Four swinging drive forks in a robot hand's palm must be kept clear of whatever the hand grips, which can press with 30 N on the soft cover above them. With x out of the back, y toward the little finger and z up from the wrist, the part stands on a plate at x = -8.4, through which M2 screws reach threads behind it at (y, z) = (-20.5, 76), (0, 84.5), (0, 69) and (19.7, 65.5), and the cover's ribs rest on it at x = -12.2, with M2 screws at (0, 77) and (-20.5, 81.5). The forks turn about (-29.6, 69.8), (-11, 76), (11, 72.5) and (29.6, 60.8), reach 13.3 mm upward and move out to x = -10.5, their 5 mm screw heads stand out to x = -11.7, and 500 hands are built a year.

Between the forks' travel at x = -10.5 and the cover at -12.2 there is room for only a thin bridge. I make it 1 mm thick, from -11.2 to -12.2, which leaves 0.7 mm over the moving pins. Milled 7075-T6 gives the stiffness, and 4 mm stock yields skin and feet in one piece.

Three feet, 5 mm wide and 2.8 mm high, stand between the forks and carry the four countersunk screws. The worst place is the end toward the little finger, which overhangs its foot by 10.5 mm: 30 × 10.5³ / (3 × 71,000 × 14.5 × 1³ / 12) = 0.13 mm, well inside the gap.

The two middle fork screws stand higher than the underside, so 5.6 mm holes let them in. The outline is cut back round the outer two. The cover's two M2 threads go through skin and foot, since 1 mm alone would hold few turns.

The model, in FreeCAD:

```python
"""Palm plate."""

import math
import FreeCAD as App
import Part
from FreeCAD import Vector

PITCH = 22
SWING_DROP = 12  # side-swing axis below the knuckle hinge
FINGERS = {
    "index": (-1.5 * PITCH, 101, 6, (-20, 40), 10),
    "middle": (-0.5 * PITCH, 107.5, 3, (-25, 30), 0),
    "ring": (0.5 * PITCH, 104, -1, (-30, 25), 0),
    "little": (1.5 * PITCH, 92, -4.5, (-40, 20), -10),
}
SWING_MOTOR_DROP = 19.5
PLATE_OUT = -8.4
FORK_SCREW_HOLE = 5.6
PLATE_SCREWS = [(-20.5, 76), (0, 84.5), (0, 69), (19.7, 65.5)]
PALM_PLATE = [(-31.5, 73.3, 1), (-26, 73.3, 4.2), (-26, 66, 3), (14, 65, 4.2), (17.5, 61.5, 3), (22.5, 61.5, 3), (25.5, 64.5, 4.2), (33, 64.5, 3), (32, 79, 5), (12, 90, 8), (-12, 92, 8), (-29, 88, 5)]
PALM_PLATE_IN, PALM_PLATE_OUT, PLATE_FOOT_W = -11.2, -12.2, 5
PLATE_POSTS, PLATE_REST = [(0, 77), (-20.5, 81.5)], (20, 72)
X = Vector(1, 0, 0)


def polar(r, angle):
    return r * math.cos(math.radians(angle)), r * math.sin(math.radians(angle))


def outline(x, corners):
    """A face on the plane x through corners (y, z, radius)."""
    points, runs = [Vector(x, y, z) for y, z, _ in corners], []
    for k, ((_, _, radius), p) in enumerate(zip(corners, points)):
        a, b = (points[k - 1] - p).normalize(), (points[(k + 1) % len(points)] - p).normalize()
        half = math.acos(a.dot(b)) / 2
        back = radius / math.tan(half)
        runs.append([p + a * back, p + (a + b).normalize() * (radius / math.sin(half) - radius), p + b * back])
    edges = []
    for run, following in zip(runs, runs[1:] + runs[:1]):
        edges.append(Part.Arc(*run).toShape())
        if (following[0] - run[-1]).Length > 1e-6:
            edges.append(Part.makeLine(run[-1], following[0]))
    return Part.Face(Part.Wire(edges))


def slot(x, start, end, width):
    """A round-ended face on the plane x, its end arcs centred on start and end (y, z)."""
    p, q = Vector(x, *start), Vector(x, *end)
    along = (q - p).normalize() * (width / 2)
    side = X.cross(along)
    return Part.Face(Part.Wire([
        Part.makeLine(p - side, q - side),
        Part.Arc(q - side, q + along, q + side).toShape(),
        Part.makeLine(q + side, p + side),
        Part.Arc(p + side, p - along, p - side).toShape(),
    ]))


def hole(radius, y, z):
    """A cutter along x through the plate and its feet."""
    return Part.makeCylinder(radius, PLATE_OUT - PALM_PLATE_OUT + 2, Vector(PALM_PLATE_OUT - 1, y, z), X)


SWING_AXES = [(y, z - SWING_DROP) for y, z, *_ in FINGERS.values()]
SWING_MOTORS = [(y + polar(SWING_MOTOR_DROP, lean - 90)[0], z + polar(SWING_MOTOR_DROP, lean - 90)[1]) for (y, z), (*_, lean) in zip(SWING_AXES, FINGERS.values())]

plate = outline(PALM_PLATE_OUT, PALM_PLATE).extrude(X * (PALM_PLATE_IN - PALM_PLATE_OUT))
feet = []
for start, end in ((PLATE_SCREWS[0], PLATE_POSTS[1]), PLATE_SCREWS[1:3], (PLATE_SCREWS[3], PLATE_REST)):
    feet.append(slot(PALM_PLATE_IN, start, end, PLATE_FOOT_W).extrude(X * (PLATE_OUT - PALM_PLATE_IN)))
plate = plate.multiFuse(feet).removeSplitter()

for y, z in SWING_MOTORS[1:3]:
    plate = plate.cut(hole(FORK_SCREW_HOLE / 2, y, z))
for y, z in PLATE_SCREWS:
    plate = plate.cut(hole(1.1, y, z))
    plate = plate.cut(Part.makeCone(2.25, 1.1, 2.25 - 1.1, Vector(PALM_PLATE_OUT, y, z), X))
for y, z in PLATE_POSTS:
    plate = plate.cut(hole(1, y, z))

result = plate
Part.show(result)
```
